This cap closes a 60 mm motor at the rear; yearly need: 20,000. Rearwards from its joint face, it centres in a 57 mm bore and holds the shaft's 26 × 8 bearing from 7.5 to 15.5 mm; a 9 mm tail runs on through. The bearing slides, carries 16 N, and is pushed forward with 40 N by a 1.4 mm wave washer and 0.5 mm shim. In front, a ring board (33 to 53.6 mm) ends at 8.1 mm, its pins (radius 25.5) at 9.4. Three 3.4 mm leads pass at radius 21, 225 to 285 degrees. A sensor board sits at 22 mm on M2.5 screws (radius 21; 18, 90 and 162 degrees); its soldered legs reach forward to 21 mm. M3 screws enter at (17, 27) from the front and, for a cover with a 55 mm register, at (−17, 27) from the rear, every 90 degrees. 8.5 mm heads must pass the corners on a 70 mm circle.

Bearing pocket, board posts, lead window and eight screw holes in one piece call for die casting, and 20,000 a year pays for the die. A380 suits it.

The 56.95 mm spigot and the bearing seat are turned in one chucking, so that the bearing runs true to the bore. The seat is 26.02 mm, which lets the outer ring slide under the washer. It runs from 7 to 17.4 mm, deep enough for bearing, washer and shim.

That is deeper than the cap's 16 mm body, so the pocket's back stands out to 19.5 mm, still 2.5 mm short of the sensor board and 1.5 mm short of its legs. A 2.5 mm web joins pocket and wall. Four ribs stiffen it and stop at 10.5 mm, 1.1 mm behind the pins.

The window is a curved slot 5 mm wide, narrowing to 4.6 with its draft. The M3 threads are 12 mm deep. A low rim at the back, 54.6 mm across, centres the cover. The corners are grooved to radius 30.5, and the screw heads reach in to 30.75.

The model, in CadQuery:

```python
"""Rear cap."""

import math
import cadquery as cq

FRAME = 60
REAR_L = 16
SIDE_W, SHOULDER_R = 40, 3  # a flat side, over its two rounded shoulders
GROOVE_D, GROOVE_R = 61, 2  # floor and root of the corner grooves, which clear an M5 socket head
SCREW_X, SCREW_Y = SIDE_W / 2 - SHOULDER_R, FRAME / 2 - SHOULDER_R  # a screw runs down the middle of a shoulder
SCREW_D = 3
SCREW_CORE = 2.5
SCREW_THREAD = 12
LEAD_IN = 0.4  # chamfer of bores, spigots and seats
SPIGOT_L = 1.8
REAR_REGISTER = 57
COVER_REGISTER = 55
REGISTER_PLAY = 0.05  # off the turned spigots
STOCK = 0.4  # on faces that are turned
OUTER_DRAFT, INNER_DRAFT, CORE_DRAFT = 0.8, 1.5, 3
CAST_R = 0.8  # inside corners
WEB, RIB_T = 2.5, 2
SEAT_PLAY = 0.01
REAR_BEARING = (10, 26, 8)  # 6000
REAR_BOSS_D, REAR_BOSS_START, REAR_BOSS_END, REAR_ROOM_D, TAIL_HOLE = 31.5, 7, 19.5, 55, 14
REAR_RIB_ANGLE = 30
REAR_RIB_TOP = 10.5
WAVE_H = 1.4
SHIM_T = 0.5
REAR_SEAT_DEPTH = 0.5 + REAR_BEARING[2] + WAVE_H + SHIM_T
POST_D, POST_H, POST_R, POST_ANGLES = 5.6, 6, 21, (18, 90, 162)  # under the Hall board
BOARD_SCREW_D = 2.5
BOARD_SCREW_CORE = 2.05
WINDOW_W = 5  # for the phase leads
COVER_PLAY = 0.4
TERMINAL_R, TERMINAL_ANGLES = 21, (225, 255, 285)  # W, V, U, each over a gap between two coils


def polar(radius, angle):
    return radius * math.cos(math.radians(angle)), radius * math.sin(math.radians(angle))


def turned(point, angle):
    c, s = polar(1, angle)
    return point[0] * c - point[1] * s, point[0] * s + point[1] * c


def lean(height, draft):
    return height * math.tan(math.radians(draft))


def level(z):
    return cq.Workplane("XY", origin=(0, 0, z))


def ring(points):
    """The solid that a half section of corners (radius, z) sweeps about the axis."""
    return cq.Workplane("XZ").polyline(points).close().revolve(360, (0, 0, 0), (0, 1, 0))


TIE_SCREWS = [turned((SCREW_X, SCREW_Y), 90 * k) for k in range(4)]
COVER_SCREWS = [turned((-SCREW_X, SCREW_Y), 90 * k) for k in range(4)]
POSTS = [polar(POST_R, angle) for angle in POST_ANGLES]


def frame_outline(z):
    """The body's section."""
    side, edge, groove = FRAME / 2, SIDE_W / 2, GROOVE_D / 2
    root_y = edge + GROOVE_R  # centre of a groove's root
    root_x = math.sqrt((groove + GROOVE_R) ** 2 - root_y**2)
    k = groove / (groove + GROOVE_R)
    outline = level(z).moveTo(side, -SCREW_X)
    for angle in (0, 90, 180, 270):
        outline = (
            outline.lineTo(*turned((side, SCREW_X), angle))
            .tangentArcPoint(turned((SCREW_Y, edge), angle), relative=False)
            .lineTo(*turned((root_x, edge), angle))
            .tangentArcPoint(turned((root_x * k, root_y * k), angle), relative=False)
            .tangentArcPoint(turned((root_y * k, root_x * k), angle), relative=False)
            .tangentArcPoint(turned((edge, root_x), angle), relative=False)
            .lineTo(*turned((edge, SCREW_Y), angle))
            .tangentArcPoint(turned((SCREW_X, side), angle), relative=False)
        )
    return outline.close()


def ribbed_room(mouth, floor, rib_top, rib_angle, inner, outer, wall_draft):
    """The room between a bearing boss and a cap's wall, less four ribs. inner and outer are its radii at the mouth."""
    depth = floor - mouth
    room = ring([(inner, mouth), (outer, mouth), (outer - lean(depth, wall_draft), floor), (inner + lean(depth, CORE_DRAFT), floor)])
    top, foot = RIB_T / 2, RIB_T / 2 + lean(floor - rib_top, CORE_DRAFT)
    rib = (
        cq.Workplane("YZ", origin=(inner - 2, 0, 0))
        .polyline([(-top, rib_top), (top, rib_top), (foot, floor), (-foot, floor)])
        .close()
        .extrude(outer - inner + 4)
    )
    for k in range(4):
        room = room.cut(rib.rotate((0, 0, 0), (0, 0, 1), rib_angle + 90 * k))
    return room.edges().filter(lambda e: e.Center().z > rib_top + 0.01).fillet(CAST_R)


def window_outline(z, width):
    """A slot along the arc of the terminals."""
    first, middle, last = TERMINAL_ANGLES
    near, far = TERMINAL_R - width / 2, TERMINAL_R + width / 2
    tip = (TERMINAL_R, width / 2)
    return (
        level(z)
        .moveTo(*polar(far, first))
        .threePointArc(polar(far, middle), polar(far, last))
        .threePointArc(turned(tip, last), polar(near, last))
        .threePointArc(polar(near, middle), polar(near, first))
        .threePointArc(turned((tip[0], -tip[1]), first), polar(far, first))
        .close()
    )


web, seat_floor = REAR_L - WEB, REAR_BOSS_START + REAR_SEAT_DEPTH
rim = (COVER_REGISTER - COVER_PLAY) / 2
spigot = (REAR_REGISTER - REGISTER_PLAY) / 2
seat = REAR_BEARING[1] / 2 + SEAT_PLAY

cap = frame_outline(-STOCK).extrude(REAR_L + STOCK, taper=OUTER_DRAFT)

# back of the bearing pocket
cap = cap.union(level(REAR_L).circle(REAR_BOSS_D / 2).extrude(REAR_BOSS_END - REAR_L, taper=CORE_DRAFT))

# posts for the Hall board
cap = cap.union(level(REAR_L).pushPoints(POSTS).circle(POST_D / 2 + lean(POST_H, CORE_DRAFT)).extrude(POST_H, taper=CORE_DRAFT))

# The edges where the boss and the posts stand
cap = (
    cap.edges()
    .filter(lambda e: abs(e.Center().z - REAR_L) < 0.01 and math.hypot(e.Center().x, e.Center().y) < POST_R + 1)
    .fillet(CAST_R)
)

# rim that centres the cover
cap = cap.union(ring([
    (rim, REAR_L),
    (rim - 0.1, REAR_L + SPIGOT_L - LEAD_IN),
    (rim - 0.1 - LEAD_IN, REAR_L + SPIGOT_L),
    (rim - RIB_T + 0.2, REAR_L + SPIGOT_L),
    (rim - RIB_T, REAR_L),
]))

# spigot, turned together with the joint face
cap = cap.union(level(0).circle(REAR_REGISTER / 2 + STOCK).extrude(-SPIGOT_L))
cap = cap.cut(ring([
    (spigot - LEAD_IN, -SPIGOT_L),
    (spigot, -SPIGOT_L + LEAD_IN),
    (spigot, 0),
    (FRAME * 0.6, 0),
    (FRAME * 0.6, -SPIGOT_L),
]))

cap = cap.cut(ribbed_room(-SPIGOT_L, web, REAR_RIB_TOP, REAR_RIB_ANGLE, REAR_BOSS_D / 2 - 0.5, REAR_ROOM_D / 2, INNER_DRAFT))

# room for the connection board, and the bearing seat
cap = cap.cut(ring([
    (0, -SPIGOT_L),
    (REAR_BOSS_D / 2 + 1, -SPIGOT_L),
    (REAR_BOSS_D / 2 + 0.8, REAR_BOSS_START),
    (seat + LEAD_IN, REAR_BOSS_START),
    (seat, REAR_BOSS_START + LEAD_IN),
    (seat, seat_floor),
    (TAIL_HOLE / 2, seat_floor),
    (TAIL_HOLE / 2, REAR_BOSS_END),
    (0, REAR_BOSS_END),
]))

# window for the phase leads
window = cq.Solid.makeLoft(
    [window_outline(web, WINDOW_W).val(), window_outline(REAR_L, WINDOW_W - 2 * lean(WEB, 5)).val()],
    True,
)
cap = cap.cut(cq.Workplane(obj=window))

# screw holes
cap = cap.copyWorkplane(level(REAR_L)).pushPoints(TIE_SCREWS + COVER_SCREWS).hole(SCREW_CORE)
cap = cap.copyWorkplane(level(0)).pushPoints(TIE_SCREWS).circle(SCREW_D / 2).cutBlind(SCREW_THREAD)
cap = cap.copyWorkplane(level(REAR_L)).pushPoints(COVER_SCREWS).hole(SCREW_D, SCREW_THREAD)
cap = cap.copyWorkplane(level(REAR_L + POST_H)).pushPoints(POSTS).hole(BOARD_SCREW_CORE)
cap = cap.copyWorkplane(level(REAR_L + POST_H)).pushPoints(POSTS).hole(BOARD_SCREW_D, POST_H)

result = cap
```
